Electronics on a spraying drone sit in a tray under a removable cover. Something must close the joint between them against mist and rinse water.

- The tray's rim is flat and 2.5 to 3 mm wide. The cover's edge above it is 2 to 2.5 mm wide. Stops elsewhere hold the gap at 2 mm.
- Rubber cable grommets interrupt both edges. Two fill notches in the rim, flush with it, at y 284 from x 116 to 150 and mirrored. On half of the trays a third, for the battery's leads, stands on the seal in the middle of the front, in a notch 46 mm wide in the cover's edge.
- Outer line of the joint, symmetrical about x = 0: along y 245.5 to x 114; back to y 284; out to x 163; slantwise to (181, 299.6); along x 181; round a 52 mm corner; then an end wall bowed 10 mm, furthest at y 382.
- The cover is opened for service and must seal again.
- Fertiliser, sun-warmed covers, no pressure.
- Needed: 800 a year.

With the gap fixed at 2 mm, the seal's thickness sets its squeeze. I use 3 mm closed-cell EPDM foam, pressed down by a third. Foam does this with little force, so a thin plastic cover isn't bowed between its screws, and closed cells don't soak up water. Under the battery leads' grommet no cover edge presses the foam, so the two are bonded there.

It is one unbroken ring, cut flat from sheet, so there is no joint to leak at the inside corners. The outer edge follows the joint's outer line. The band is 3.5 mm wide all round, at least half a millimetre more than the rim.

A band this narrow can't hold its own shape, so it is bonded to the tray and stays there when the cover comes off. It has no holes, because the cover's screws lie elsewhere.

CAD program (FreeCAD, mm):

```python
"""Gasket."""

import math
import FreeCAD as App
import Part
from FreeCAD import Vector

CROSS_Y = 230
BOX_W = 30
BAY_X, BAY_END, BAY_BOW, BAY_CORNER = 181, 382, 10, 52  # half width, end, bow of the end wall, corner radius
TRAY_WALL = 3
TRAY_FRONT = CROSS_Y + BOX_W / 2 + 0.5
GASKET_T = 3
CORNER_X = 114
CORNER_Y = 284
CORNER_CUT = [(CORNER_X, 190), (CORNER_X, CORNER_Y), (163, CORNER_Y), (215, 329), (215, 190)]  # cut out of the plan at both front corners; this one is at x > 0


def rim_plan(inset):
    """Plan of the bay with its front corners cut out, each side moved inward."""
    x, bow = BAY_X - inset, (BAY_X**2 + BAY_BOW**2) / (2 * BAY_BOW)

    # rounded corner between the side and the bowed end wall
    radius = BAY_CORNER - inset
    bow_y = BAY_END - bow
    corner = Vector(x - radius, bow_y + math.sqrt((bow - inset - radius) ** 2 - (x - radius) ** 2), 0)
    turn = math.atan2(corner.y - bow_y, corner.x)
    corner_mid = corner + Vector(math.cos(turn / 2), math.sin(turn / 2), 0) * radius
    corner_end = corner + Vector(math.cos(turn), math.sin(turn), 0) * radius

    # sloping side of the corner cut
    (x1, y1), (x2, y2) = CORNER_CUT[2:4]
    slope = math.atan2(y2 - y1, x2 - x1)
    slope_x, slope_y = x1 - inset * math.tan(slope / 2), y1 + inset

    right = [
        Vector(CORNER_X - inset, TRAY_FRONT + inset, 0),
        Vector(CORNER_X - inset, CORNER_Y + inset, 0),
        Vector(slope_x, slope_y, 0),
        Vector(x, slope_y + (x - slope_x) * math.tan(slope), 0),
        Vector(x, corner.y, 0),
    ]

    def across(p):
        return Vector(-p.x, p.y, p.z)

    left = [across(p) for p in reversed(right)]
    sides = Part.makePolygon(left + right)
    arcs = [
        Part.Arc(right[-1], corner_mid, corner_end).toShape(),
        Part.Arc(corner_end, Vector(0, BAY_END - inset, 0), across(corner_end)).toShape(),
        Part.Arc(across(corner_end), across(corner_mid), left[0]).toShape(),
    ]
    return Part.Face(Part.Wire(sides.Edges + arcs))


gasket = rim_plan(0).extrude(Vector(0, 0, GASKET_T))
gasket = gasket.cut(rim_plan(TRAY_WALL + 0.5).extrude(Vector(0, 0, GASKET_T)))

result = gasket
Part.show(result)
```
